- A sprung wheel carrier slides up and down on a pair of these rods, which stand between two steel plates.
- Heights are from the lower plate's top face. The upper plate's underside is at 100; both plates have 5.5 mm holes on the rod's axis.
- The carrier's bronze bushes, 10 mm bore and 14 mm outside, fill heights 20 to 60 at rest. The carrier may rise 8 mm, where the rod must stop it, and sink 18.
- A coil spring of 15.4 mm inside diameter stands on the carrier round the rod and reaches the upper plate.
- Loads: the tyre's 125 N acts 36 mm to one side of the pair. At the upper stop, up to 220 N lifts the carrier.
- Indoor floors, wet cleaning; no regular greasing.
- 400 a year.

One turned piece can be slide, stop and spring guide at once. The lower 68 mm is 9.96 mm in diameter and runs in the 10 mm bushes. There the rod steps up to 14 mm: 60 for the carrier's top plus its 8 mm of rise. The step meets the bush's whole end face, and being part of the rod it can't slip.

The thick end fills the spring with 0.7 mm of room all round, which keeps the coil upright. At 100 mm overall the rod also spaces the plates. Both ends are tapped M5, 15 mm deep, for screws through the plates.

The offset tyre load gives 125 × 0.036 = 4.5 N·m, or 2.25 N·m a rod. At the upper stop the 220 N comes through the tyre too, and gives 220 × 0.036 = 7.9 N·m, or 4.0 N·m a rod. In the thin part that is at most 41 MPa, and 303 yields at 190 or more. Stainless 303 turns cleanly and needs no plating, which would change the sliding fit. A small chamfer at the lower end leads the rod into the bushes.

CAD program (FreeCAD, mm):

```python
"""Guide rod. Its shoulder is the carrier's upper stop, and its thick end guides the spring."""

import FreeCAD as App
import Part
from FreeCAD import Vector

PLATE_Z = 60
BOTTOM_T = 8
DECK_Z = 168
PLATE_TOP = PLATE_Z + BOTTOM_T
POST_L = DECK_Z - PLATE_TOP
WHEEL_D = 150
CARRIER_RISE = 53
ROD_D = 9.96
ROD_HEAD_D = 14
ROD_THREAD = 15
BUMP = 8
CARRIER_TOP = WHEEL_D / 2 + CARRIER_RISE
METRIC = {3: (0.5, 3.4), 4: (0.7, 4.5), 5: (0.8, 5.5), 6: (1, 6.6), 8: (1.25, 9), 10: (1.5, 10.5)}


def drill_depth(m, depth):
    return depth + 3 * METRIC[m][0]


def tapped(shape, start, direction, m, depth):
    """Blind tapped holes, drilled three pitches deeper than their thread."""
    thread = Part.makeCylinder(m / 2, depth, start, direction)
    drill = Part.makeCylinder((m - METRIC[m][0]) / 2, drill_depth(m, depth), start, direction)
    return shape.cut(thread).cut(drill)


def turned(corners):
    """Revolves corners (radius, z) about z."""
    points = [Vector(r, 0, z) for r, z in corners]
    face = Part.Face(Part.makePolygon(points + points[:1]))
    return face.revolve(Vector(0, 0, 0), Vector(0, 0, 1), 360)


ROD_STOP = CARRIER_TOP + BUMP - PLATE_TOP
ROD_PROFILE = ((ROD_D / 2 - 0.6, 0), (ROD_D / 2, 0.6), (ROD_D / 2, ROD_STOP), (ROD_HEAD_D / 2, ROD_STOP), (ROD_HEAD_D / 2, POST_L - 1),
               (ROD_HEAD_D / 2 - 1, POST_L))

rod = turned([(0, 0), *ROD_PROFILE, (0, POST_L)])
for z, direction in ((POST_L, Vector(0, 0, -1)), (0, Vector(0, 0, 1))):
    rod = tapped(rod, Vector(0, 0, z), direction, 5, ROD_THREAD)

result = rod
Part.show(result)
```
